Four upright copper bars, each 50.8 × 12.7 mm before an insulating epoxy coat adds 0.24 mm to both sizes, hang from a main breaker's terminals and must be kept apart when a short circuit with a 105 kA peak pushes neighbours with 19 kN/m. From the cubicle's left edge and the door's face, they stand at 200, 300, 400 and 500 mm with their middles 421 mm back, and their wide sides face the door. A steel shelf ends 330 mm back and offers two 5.5 mm screws at 150 and 550 mm, 290 mm back. The brace works at 415 V between the bars and to earth, it must let them be threaded through during assembly, and 40 are made a year.

The brace has to be strong and insulating at once. Glass-polyester laminate is both, and at 40 a year a router cuts it from sheet without a mould.

The plate is 440 × 195 × 19 mm. It lies on the shelf and reaches 135 mm behind it, so the bars stay 85 mm from the steel edge. Each passes through its own slot, which is 0.8 mm larger than the bare copper in both directions; the epoxy leaves 0.56 mm of that as play.

Neighbouring bars push sideways, edge to edge. These forces nearly balance within the plate, across webs 46 mm wide, so two screws are enough to locate it.

A round cutter can't leave square corners, so each slot has a relief of 3.2 mm radius in every corner. The price is a small bearing face: only about 4.5 mm of each slot's end stays flat against the bar's edge. A short-circuit test has to prove that this holds.

The part in FreeCAD (millimetres):

```python
"""Tail support. Lies on the incomer's lower shelf and braces the tails"""

import math

import FreeCAD as App
import Part
from FreeCAD import Vector

WIDTH = dict(enumerate((700, 400, 600, 300, 550, 400, 500, 300, 600, 400, 300, 300, 300, 600, 400, 300), 1))  # by column
SUPPORT_HOLE = 6.5
ACB_POLES = (-150, -50, 50, 150)
BAR_WIDE, BAR_THICK = 50.8, 12.7  # hard-drawn, R300; 1.55 A/mm2 at 1000 A
BUS_Y = 477.5
PHASE_PITCH = 125
PHASES = ("L1", "L2", "L3", "N")
PHASE_Y = [BUS_Y + (1.5 - k) * PHASE_PITCH for k in range(len(PHASES))]
PAD_Y = PHASE_Y[2]
SUPPORT_THICK = 19.05
SUPPORT_CORNER = 7
SLOT_PLAY, SLOT_RELIEF, SLOT_RELIEF_INSET = 0.8, 3.2, 2.1  # of the bars in their supports, of which the epoxy takes 0.24; the corners are relieved for the cutter
POLE_X = [WIDTH[1] / 2 + x for x in ACB_POLES]
TAIL_SUPPORT = (440, 195)
TAIL_SUPPORT_Y = 367.5
TAIL_SUPPORT_SCREWS = [(x, 290) for x in (150, 550)]


def bar_slot(wide, high, x, y):
    a, b = (wide + SLOT_PLAY) / 2, (high + SLOT_PLAY) / 2
    # where a relief meets the sides, back from the corner, and how far it bulges past the corner
    reach = SLOT_RELIEF_INSET + math.sqrt(SLOT_RELIEF**2 - SLOT_RELIEF_INSET**2)
    bulge = SLOT_RELIEF / math.sqrt(2) - SLOT_RELIEF_INSET

    arcs = []
    for sx, sy in ((1, 1), (-1, 1), (-1, -1), (1, -1)):
        start = Vector(x + sx * a, y + sy * (b - reach), 0)
        end = Vector(x + sx * (a - reach), y + sy * b, 0)
        if sx * sy < 0:
            start, end = end, start
        middle = Vector(x + sx * (a + bulge), y + sy * (b + bulge), 0)
        arcs.append((start, middle, end))

    edges = []
    for k, (start, middle, end) in enumerate(arcs):
        edges.append(Part.Arc(start, middle, end).toShape())
        edges.append(Part.LineSegment(end, arcs[(k + 1) % 4][0]).toShape())
    return Part.Face(Part.Wire(edges)).extrude(Vector(0, 0, SUPPORT_THICK))


wide, high = TAIL_SUPPORT
plate = Part.makeBox(wide, high, SUPPORT_THICK, Vector(WIDTH[1] / 2 - wide / 2, TAIL_SUPPORT_Y - high / 2, 0))
plate = plate.makeFillet(SUPPORT_CORNER, [e for e in plate.Edges if abs(e.Length - SUPPORT_THICK) < 1e-6])

slots = [bar_slot(BAR_WIDE, BAR_THICK, x, PAD_Y + BAR_THICK / 2) for x in POLE_X]
holes = [Part.makeCylinder(SUPPORT_HOLE / 2, SUPPORT_THICK, Vector(x, y, 0)) for x, y in TAIL_SUPPORT_SCREWS]

result = plate.cut(slots + holes)
Part.show(result)
```
